Three hinges of a snow-clearing robot turn on this pin: both rear swing arms and the tipping blade. At each, a sleeve with two plastic bushes, bored 12.04 mm and 15 mm long, turns between two steel cheeks with 12.2 mm holes, 135 mm apart over their outer faces. Beside the blade's hinge, the nearest wall is 16 mm from the pin's axis. The worst load is a knock on the blade's corner, which puts 4.1 kN into one cheek, 8 mm thick and right beside its bush. The pin must come out for service after winters of salt water. Sixty a year.

Salt water and plastic bushes both call for a smooth surface that doesn't rust, so the pin is turned from 304 stainless bar. At 11.95 mm it runs free in the bushes.

A 22 mm flange bears on one cheek and stays inside the 16 mm of room. Above it a hexagon of 15 mm across flats is milled, so a spanner can turn a stuck pin loose. At the far end a 9 mm groove, 0.7 mm beyond the cheek, takes an E-clip, and a chamfer leads the pin through the bushes.

The knock shears the pin with only 37 MPa, but it also bends it. With the force crowded toward the joint, the lever is about 9 mm and the stress some 220 MPa, about the yield of soft 304. A hard knock may bend the pin, which is quickly changed; this needs a test.

The model, in CadQuery:

```python
"""Pivot pin."""

import cadquery as cq

PLATE = 3
PIN_D = 12
PIN_PLAY = 0.05
BUSH_FLANGE = 1
SLEEVE_L = 126
END_PLAY = 1
FORK_GAP = SLEEVE_L + 2 * BUSH_FLANGE + END_PLAY
CLIPS = {12: (9, 18.5, 1.1)}  # DIN 6799 by shaft: groove, outside, thickness

PINS = {"pivot": (PIN_D, FORK_GAP + 2 * PLATE, 8)}  # diameter, grip, height of the head
CLIP_GAP, PIN_FLATS, PIN_FLANGE = 0.7, 15, 2

d, grip, high = PINS["pivot"]
groove, _, thick = CLIPS[d]

# From the head to the tip; the head bears on z = 0.
head = (
    cq.Workplane("XY", origin=(0, 0, -high))
    .polygon(6, PIN_FLATS, circumscribed=True)
    .extrude(high - PIN_FLANGE)
    .rotate((0, 0, 0), (0, 0, 1), 30)
)
flange = cq.Workplane("XY", origin=(0, 0, -PIN_FLANGE)).circle(d - 1).extrude(PIN_FLANGE)
shank = (
    cq.Workplane("XY")
    .circle((d - PIN_PLAY) / 2)
    .extrude(grip + 5)
    .faces(">Z")
    .chamfer(0.8)
)
clip_groove = (
    cq.Workplane("XY", origin=(0, 0, grip + CLIP_GAP))
    .circle((d + 1) / 2)
    .circle(groove / 2)
    .extrude(thick + 0.05)
)

result = head.union(flange).union(shank).cut(clip_groove)
```
